This piece holds a shielded-cable gland in an enclosure wall and earths it. Heights run outward from the flange face on the wall.

- Wall: M25 x 1.5 (EN 60423), tapped and countersunk at 90° to 25–26 mm, or 25.2–25.5 mm holes in 2–3 mm sheet with a 4 mm locknut. A 24 x 1.5 O-ring seals under the flange.
- Cap: M27 x 1.5. Its skirt end, 29.4 mm across, travels from 12.2 to 6.2 mm.
- Plastic insert: 21.4 mm sleeve from 8.5 mm; bead landing at 13.8 mm, 23.3 mm diameter, on a cone 40° from the axis; 23.8 mm collar above; crown from 18.7 mm; three 2 mm keys at 120°, to radius 11.1 mm.
- Contact spring: 6.45 mm high, sprung into a 21.6 mm bore under the insert, 0.3 mm play. Keep 19 mm clear below.

Open 30 mm spanner; 36 mm diameter at most. Cap: 8 N m, 1.5 kN. Chlorinated foam, 5 bar. 30,000 a year.

Chlorinated foam and a bare earthing face call for 316L. I turn it from bar, since threads and seats need cutting anyway, then mill two 30 mm flats on the 32 mm flange.

The O-ring groove is 2 mm wide and 1.1 mm deep, which squeezes the ring by a quarter when the steel lands. A 0.7 mm pilot cone centres the flange in a plain hole and clears the countersink.

Inside, the bores step down from the mouth: 24 mm, the 40° seat, 21.6 mm, then 19.5 mm. The spring's shoulder is at 1.8 mm, so its top comes to 8.25 mm, just under the insert.

Three notches, 2.2 mm wide, are broached to radius 11.2 mm, inside the bead's circle. They end in a groove for the chips, and a cone below it leads the spring past. The weakest section, under the cap thread at the mouth, is 45 mm²: 1,500 / 45 ≈ 33 MPa.

The part in CadQuery (millimetres):

```python
"""Body."""

from math import cos, radians, sin, tan
import cadquery as cq

ENTRY_D = 25  # EN 60423 M25 x 1.5
CAP_THREAD_D = 27
THREAD_CHAMFER, THREAD_LEAD = 1, 0.6  # the threads' end chamfers
OUTER_D = 32
FLATS = 30  # open spanner 30
EDGE = 0.2
ENTRY_L = 8
ENTRY_BORE, BORE_CHAMFER = 19.5, 0.5
PILOT_L = 0.7
RUNOUT_D, RUNOUT_W = 23, 0.8
RUNOUT_Z = -PILOT_L - RUNOUT_W
RECESS_W, RECESS_L = 2, 1.1  # face groove: the O-ring is squeezed by a quarter when the flange lands on the wall
FLANGE_L, FLANGE_R = 3.6, 1.5
SHOULDER_Z, NECK_R = 5.4, 1.5
NECK_D, NECK_Z = 25, 11.4
MOUTH_D, MOUTH_Z = 24, 17.5
SEAT_Z, SEAT_ANGLE = 12.8, 40
SLEEVE_BORE, SLEEVE_FLOOR = 21.6, 7.9
CHIP_D, CHIP_W = 22.6, 0.8  # room for the broach's chips
SPRING_FLOOR, SPRING_LEAD = 1.8, 0.9  # a lead-in takes the spring's band past the chip groove
KEYS, KEY_START = 3, 90  # keep the insert from turning
NOTCH_W, NOTCH_R = 2.2, 11.2
SEAT_TOP = SEAT_Z + (MOUTH_D - SLEEVE_BORE) / 2 / tan(radians(SEAT_ANGLE))


def corner(r, z):
    return cq.selectors.NearestToPointSelector((r, z, 0))


def spanner_flats():
    """What the two flats leave of a turned piece."""
    return cq.Workplane("XY").box(2 * OUTER_D, FLATS, 4 * OUTER_D)


def notch_outline():
    """Section of the three-toothed broach."""
    tooth = [(ENTRY_BORE / 2, -NOTCH_W / 2), (NOTCH_R, -NOTCH_W / 2), (NOTCH_R, NOTCH_W / 2), (ENTRY_BORE / 2, NOTCH_W / 2)]
    angles = [radians(KEY_START + k * 360 / KEYS) for k in range(KEYS)]
    return [(x * cos(a) - y * sin(a), x * sin(a) + y * cos(a)) for a in angles for x, y in tooth]


def body_section():
    entry, thread, c = ENTRY_D / 2, CAP_THREAD_D / 2, THREAD_CHAMFER
    points = [
        # entry thread, run-out, pilot and face groove
        (ENTRY_BORE / 2, -ENTRY_L), (entry - c, -ENTRY_L), (entry, c - ENTRY_L), (entry, RUNOUT_Z),
        (RUNOUT_D / 2, RUNOUT_Z), (RUNOUT_D / 2, -PILOT_L), (entry, 0),
        (entry, RECESS_L), (entry + RECESS_W, RECESS_L), (entry + RECESS_W, 0),
        # flange, neck and cap thread
        (OUTER_D / 2, 0), (OUTER_D / 2, FLANGE_L), (NECK_D / 2, SHOULDER_Z), (NECK_D / 2, NECK_Z),
        (thread, NECK_Z + c), (thread, MOUTH_Z - THREAD_LEAD), (thread - c, MOUTH_Z),
        # mouth, insert seat, chip groove and spring seat
        (MOUTH_D / 2, MOUTH_Z), (MOUTH_D / 2, SEAT_TOP), (SLEEVE_BORE / 2, SEAT_Z),
        (SLEEVE_BORE / 2, SLEEVE_FLOOR + CHIP_W), (CHIP_D / 2, SLEEVE_FLOOR + CHIP_W), (CHIP_D / 2, SLEEVE_FLOOR),
        (SLEEVE_BORE / 2, SLEEVE_FLOOR - SPRING_LEAD), (SLEEVE_BORE / 2, SPRING_FLOOR), (ENTRY_BORE / 2, SPRING_FLOOR),
    ]
    section = (
        cq.Sketch()
        .polygon(points + points[:1])
        .vertices(corner(OUTER_D / 2, FLANGE_L)).fillet(FLANGE_R).reset()
        .vertices(corner(NECK_D / 2, SHOULDER_Z)).fillet(NECK_R).reset()
        .vertices(corner(ENTRY_BORE / 2, -ENTRY_L)).chamfer(BORE_CHAMFER).reset()
    )
    edges = [(entry, RUNOUT_Z), (OUTER_D / 2, 0), (MOUTH_D / 2, MOUTH_Z)]
    for r, z in edges:
        section = section.vertices(corner(r, z)).chamfer(EDGE).reset()
    return section


broach = (
    cq.Workplane("XY")
    .workplane(offset=SLEEVE_FLOOR + CHIP_W / 2)
    .polyline(notch_outline())
    .close()
    .extrude(MOUTH_Z)
)

result = (
    cq.Workplane("XZ")
    .placeSketch(body_section())
    .revolve(360, (0, 0, 0), (0, 1, 0))
    .intersect(spanner_flats())
    .cut(broach)
)
```
